One standing axle carries each wheel and its motor. Datum: the tyre's middle plane; plus is outward, away from the hull.

- Loads: 1,100 N upward at 0; 12 N m of motor torque.
- Bearings, inner rings standing: 17 bore, +23 to +33; 20 bore, −37 to −25.
- Stator carrier: 22 bore, −12 to +0.5, pressed on from outside; key 6 x 6 x 14, sunk 3.5, centred at −3 on top.
- Shaft seal: 20 lip, −44.5 to −37.5, pushed on from the inner end.
- Hull wall: hole 17.25, −59 to −49; a cone-bored collar stands against it.
- Clamp: bore 17, −101 to −61. Its flat cap, −96 to −66, bears 7 above the axis.
- Wires to a plug in the inner end, at −107 (spigot 7.9 x 6): three of 1.8 enter from below at −17; one of 2.2 and one of 1.6 enter from above, −23 to −14.

Wet surroundings; 100 a year.

The worst section is at the clamp cap's edge, 66 mm from the tyre's middle: 1,100 N x 66 = 73 N m. With the flat and the bore, about 410 mm³ remains, so the stress is 180 MPa. Stainless 420, bought tempered to 800 MPa, takes that and resists water. As bought it would miss one need: 800 MPa is only about 22 HRC, and the seal's lip wants 45, or it wears a groove. So I have the seal's track, −44.8 to −37, induction-hardened to at least 45 HRC before it is ground. The clamp cap's edge lies 21 mm from the track and keeps its 800 MPa.

I turn it and grind the seats. Diameters step down both ways from a 26 collar, so each piece goes on from its own end. The bearing seats are 0.01 under size, because the inner rings stand still; the carrier's seat is 22.04 for its press fit. Round reliefs clear the grinding wheel. The outer shoulder ends at 22.8, which leaves 0.2 of end float.

A cone from 17 to 19.9 opens the seal's lip and seats the collar.

An 8 mm bore holds all five wires. Their cross hole and slot lie in the 26 collar, where most metal surrounds them. The flat, 7 above the axis, takes the motor's torque.

The model, in CadQuery:

```python
"""Axle. z runs outward from the tyre's middle plane; x points up."""

import math
import cadquery as cq

TRACK = 350
HUB_FLOOR = 22
SQUARE_SUNK = 1
INNER_BEARING = (20, 42, 12, 27)
OUTER_BEARING = (17, 35, 10, 22.8)
INNER_BEARING_Z = -37
SEAL_TRACK_D, SEAL_CONE = 19.9, (-48.5, -44.8)  # DIN 3760: h11, under the bearing's seat, and a 22 degree cone that opens the lip; the track is induction-hardened to at least 45 HRC, then ground
AXLE_END, AXLE_D, AXLE_PLAY, AXLE_BORE, AXLE_BORE_END, AXLE_FLAT = -107, 17, 0.03, 8, -16, 7
AXLE_BORE_TIP = AXLE_BORE / 2 * math.tan(math.radians(20))  # a 140 degree drill's point
END_FLOAT, RELIEF_R, RELIEF_W, RELIEF_DEPTH = 0.2, 0.5, 1.2, 0.6  # closing the cover can't clamp the bearings; a round relief at each ground shoulder
AXLE_COLLAR_D, AXLE_SHOULDER, CARRIER_SEAT_D = 26, -12, 22
SEAT_PLAY = 0.01
CARRIER_TIGHT = 0.04
AXLE_LEAD, TIP_LEAD = (0.4, 1), (0.8, 1.4)  # depth, length; the tip finds its bearing with the stator drawn against the magnets
WIRE_SLOT_Z, WIRE_SLOT_L, WIRE_SLOT_W = -18.5, 10, 6
PHASE_HOLE_Z, PHASE_HOLE_D = -17, 7.5
KEY_W = 6
KEY_L = 14
KEY_Z = -3
KEY_SUNK = 3.5
BLOCK_X = 94
CLAMP_L = 30


def turn(profile):
    """Revolves corners (radius, z) about z."""
    return cq.Workplane("XZ").polyline(profile).close().revolve(360, (0, 0, 0), (0, 1, 0))


OUTER_BEARING_Z = HUB_FLOOR + SQUARE_SUNK
INNER_BEARING_END = INNER_BEARING_Z + INNER_BEARING[2]
AXLE_TIP = OUTER_BEARING_Z + OUTER_BEARING[2]
CARRIER_END = OUTER_BEARING_Z - END_FLOAT
AXLE_FLAT_Z, AXLE_FLAT_L = BLOCK_X - TRACK / 2, CLAMP_L + 0.2
AXLE_SEATS = [(AXLE_D - AXLE_PLAY, AXLE_END, SEAL_CONE[0]), (SEAL_TRACK_D, SEAL_CONE[1], INNER_BEARING_Z), (INNER_BEARING[0] - SEAT_PLAY, INNER_BEARING_Z, INNER_BEARING_END),
              (CARRIER_SEAT_D + CARRIER_TIGHT, AXLE_SHOULDER, CARRIER_END), (OUTER_BEARING[0] - SEAT_PLAY, CARRIER_END, AXLE_TIP)]  # diameter, from, to: clamp, seal, bearing, carrier, bearing
AXLE_RELIEFS = [(d / 2 - RELIEF_DEPTH, end - RELIEF_W if end == INNER_BEARING_END else start) for d, start, end in AXLE_SEATS[2:]]


def axle_profile(stock=0):
    """From the inner end to the collar, and from the tip to the collar; stock is left on the seats for grinding."""
    def lead_in(d, z, way, depth, length):
        return [(d / 2 - depth, z), (d / 2 + stock, z + way * length * (1 + stock / depth))]
    inner = [(d / 2 + stock, z) for d, *ends in AXLE_SEATS[:3] for z in ends]
    outer = [point for (d, start, end), lead in zip(AXLE_SEATS[:2:-1], (TIP_LEAD, AXLE_LEAD)) for point in (*lead_in(d, end, -1, *lead), (d / 2 + stock, start))]
    return ([*lead_in(AXLE_SEATS[0][0], AXLE_END, 1, *AXLE_LEAD), *inner[1:], (AXLE_COLLAR_D / 2, INNER_BEARING_END)], [*outer, (AXLE_COLLAR_D / 2, AXLE_SHOULDER)])


inner, outer = axle_profile()
axle = turn([(0, AXLE_END), *inner, *reversed(outer), (0, AXLE_TIP)])
for r, z in AXLE_RELIEFS:
    relief = (
        cq.Workplane("XZ")
        .moveTo(AXLE_COLLAR_D, z)
        .lineTo(r + RELIEF_R, z)
        .tangentArcPoint((r, z + RELIEF_R), relative=False)
        .lineTo(r, z + RELIEF_W - RELIEF_R)
        .tangentArcPoint((r + RELIEF_R, z + RELIEF_W), relative=False)
        .lineTo(AXLE_COLLAR_D, z + RELIEF_W)
        .close()
        .revolve(360, (0, 0, 0), (0, 1, 0))
    )
    axle = axle.cut(relief)
axle = axle.cut(turn([(0, AXLE_END), (AXLE_BORE / 2, AXLE_END), (AXLE_BORE / 2, AXLE_BORE_END), (0, AXLE_BORE_END + AXLE_BORE_TIP)]))
axle = axle.cut(
    cq.Workplane("XY", origin=(AXLE_FLAT, 0, AXLE_FLAT_Z))
    .box(AXLE_D, AXLE_D, AXLE_FLAT_L, centered=(False, True, True))
)
for floor, z, length, width in ((0, WIRE_SLOT_Z, WIRE_SLOT_L, WIRE_SLOT_W), (CARRIER_SEAT_D / 2 - KEY_SUNK, KEY_Z, KEY_L, KEY_W)):
    axle = axle.cut(cq.Workplane("YZ", origin=(floor, 0, z)).slot2D(length, width, 90).extrude(AXLE_COLLAR_D))
axle = axle.cut(
    cq.Workplane("YZ", origin=(0, 0, PHASE_HOLE_Z))
    .circle(PHASE_HOLE_D / 2)
    .extrude(AXLE_COLLAR_D, both=True)
)

result = axle
```
